- Purpose: joins a suction hose of 32 mm bore, held by a clamp, to a vacuum gripper.
- It sits in a plate 4 mm thick. The plate's hole is 34 mm, with a pocket 39.4 mm across and 1.5 deep in the underside, where the hole's mouth is chamfered.
- Nothing may stand out below the plate, which lies on a flat face.
- The joint to the plate must be airtight and permanent.
- Air flow is 710 litres a minute at down to -60 kPa. The moving hose pulls and bends the part.
- Make 800 a year, for use from -10 to 60 C.

Everything here is round, and at 800 a year turning from 6061-T6 needs no mould. Bore, ridges, foot and flange come from one chucking; the flange is faced after parting off.

The part enters from below, so its 39 x 1.5 mm flange takes the hose's pull against the plate. The foot is 33.92 mm in the 34 mm hole, a gap that sealing adhesive can fill, and it stands 6 mm above the plate before tapering to the hose seat.

The seat is 32 mm in diameter and the spigot stands 32 mm high. Two ridges of 33 mm stretch the hose slightly. They slope gently toward the tip and steeply toward the plate, so the hose goes on more easily than it comes off. The tip narrows to 29 mm. A 26 mm bore leaves 3 mm of wall below the tapered tip and keeps 710 l/min to 22 m/s.

The part in build123d (millimetres):

```python
"""Spigot. z = 0 is the plate's top. It goes in from below, so that its flange takes the pull of the hose."""

from build123d import *

lead_in = 0.6
plate_t = 4
spigot_h, spigot_d, spigot_bore = 32, 32, 26
spigot_foot_d, spigot_foot_h = 34, 8
barb_d, barb_ramp, barbs = 33, 1, 2
spigot_tip_d, spigot_nose = 29, 2
flange_d = 39
flange_t = 1.5
bond_gap = 0.08  # on the foot's diameter, for the sealing adhesive


def hose_seat():
    """(radius, z) along the spigot's outside, from the top of its foot to its tip."""
    step = (spigot_h - spigot_nose - spigot_foot_h) / barbs
    points = [((spigot_foot_d - bond_gap) / 2, spigot_foot_h - 2 * barb_ramp)]
    for i in range(barbs):
        z = spigot_foot_h + i * step
        points += [(spigot_d / 2, z), (barb_d / 2, z + barb_ramp)]
    return points + [(spigot_d / 2, spigot_h - spigot_nose), (spigot_tip_d / 2, spigot_h)]


bore, seat = spigot_bore / 2, hose_seat()
with BuildPart() as spigot:
    with BuildSketch(Plane.XZ):
        Polygon((bore, lead_in - plate_t), (bore + lead_in, -plate_t), (flange_d / 2, -plate_t), (flange_d / 2, flange_t - plate_t),
                (seat[0][0], flange_t - plate_t), *seat, (bore + lead_in, spigot_h), (bore, spigot_h - lead_in), align=None)
    revolve(axis=Axis.Z)

result = spigot.part
```
